- Leads and protects cables up one side of a robot's steel column: five of 7 to 8 mm, an 8 mm air hose and a 4 mm earth wire.
- Datum: the column's rear edge, measured forwards, and the bottom of the column, measured up.
- The column's side is flat from 18 to 232 mm; its wall is 8 mm thick and can be tapped.
- The leads come out of a slot in the wall, 44 mm wide and 94 mm high, with its middle 63 mm forwards and 107 mm up.
- They leave upwards at about 1,400 mm and turn over into a cable carrier.
- A bracket's face stands at 137 mm forwards, between about 1,210 and 1,300 mm up.
- The leads must be reachable for repair.
- 60 a year.

The flat wall and the bracket leave 119 mm of width. A hat section 114 mm over its brims fits, from 18 to 132 mm, and closes against the column, so it needs no back. Inside it is 72 × 33 mm. That covers the slot's width and lets the leads lie in two layers.

It is 1,370 mm long and starts 10 mm above the column's bottom, so it ends just below the point where the leads turn over. Both ends are open.

Folded 2 mm steel stands up to knocks and needs only four bends. Eight M5 screws, four to a brim at 440 mm spacing, go into the tapped wall; with them out, the whole run of leads lies open. It is laser-cut, folded and powder coated.

CAD program (build123d, mm):

```python
"""Rear duct.

x runs up from its lower end, 10 mm above the column's bottom; y runs rearwards from its middle,
75 mm forwards of the column's rear edge; z runs outwards from the column's wall.
"""

from build123d import *

def grid(xs, ys):
    return [(x, y) for x in xs for y in ys]


CLEAR = {3: 3.4, 4: 4.5, 5: 5.5, 6: 6.6, 8: 9, 10: 11, 12: 13.5, 16: 17.5}  # ISO 273, medium
DUCT_W = 76
DUCT_H = 35
DUCT_T = 2
DUCT_BRIM = 57
REAR_DUCT_L = 1370
REAR_DUCT_SCREWS = grid([25 + k * (REAR_DUCT_L - 50) / 3 for k in range(4)], (-49, 49))
CUT = Mode.SUBTRACT
EAST = (1, 0, 0)
STANDING = (Align.CENTER, Align.CENTER, Align.MIN)


def barrel(d, z0, z1, points=((0, 0),), plane=Plane.XY, mode=Mode.ADD):
    with Locations(*[plane.location * Pos(x, y, min(z0, z1)) for x, y in points]):
        Cylinder(d / 2, abs(z1 - z0), align=STANDING, mode=mode)


def holes(points, d, mouth, end, plane=Plane.XY, lead=0):
    """Holes from the face at mouth to the depth end, with a 45 degree lead-in or countersink."""
    barrel(d, mouth, end, points, plane, CUT)
    if lead:
        with Locations(*[plane.location * Pos(x, y, mouth) * Rot(180 * (end < mouth), 0, 0) for x, y in points]):
            Cone(d / 2 + lead, d / 2, lead, align=STANDING, mode=CUT)


def folded(points, t, r, plane=Plane.XY):
    """The section of a bent sheet: the corners of one face, with the metal t thick to their left and bends of r inside."""
    ways = [(Vector(b) - Vector(a)).normalized() for a, b in zip(points, points[1:])]
    left = [Vector(-w.Y, w.X) for w in ways]
    across = [left[0], *((a + b) / (1 + a.dot(b)) for a, b in zip(left, left[1:])), left[-1]]
    near, far = [Vector(p) for p in points], [Vector(p) + t * n for p, n in zip(points, across)]
    with BuildSketch(plane) as strip:
        Polygon(*near, *far[::-1], align=None)
        for k in range(1, len(ways)):
            inner, outer = (far[k], near[k]) if ways[k - 1].cross(ways[k]).Z > 0 else (near[k], far[k])
            fillet(strip.vertices().sort_by_distance(inner)[0], r)
            fillet(strip.vertices().sort_by_distance(outer)[0], r + t)
    return strip.sketch


length = REAR_DUCT_L
screws = REAR_DUCT_SCREWS

w = DUCT_W / 2 - DUCT_T
with BuildPart() as duct:
    hat = [(-DUCT_BRIM, 0), (-w, 0), (-w, DUCT_H - DUCT_T), (w, DUCT_H - DUCT_T), (w, 0), (DUCT_BRIM, 0)]
    extrude(folded(hat, DUCT_T, 2 * DUCT_T, Plane.YZ), length, dir=EAST)
    holes(screws, CLEAR[5], DUCT_T, 0)

result = duct.part
```
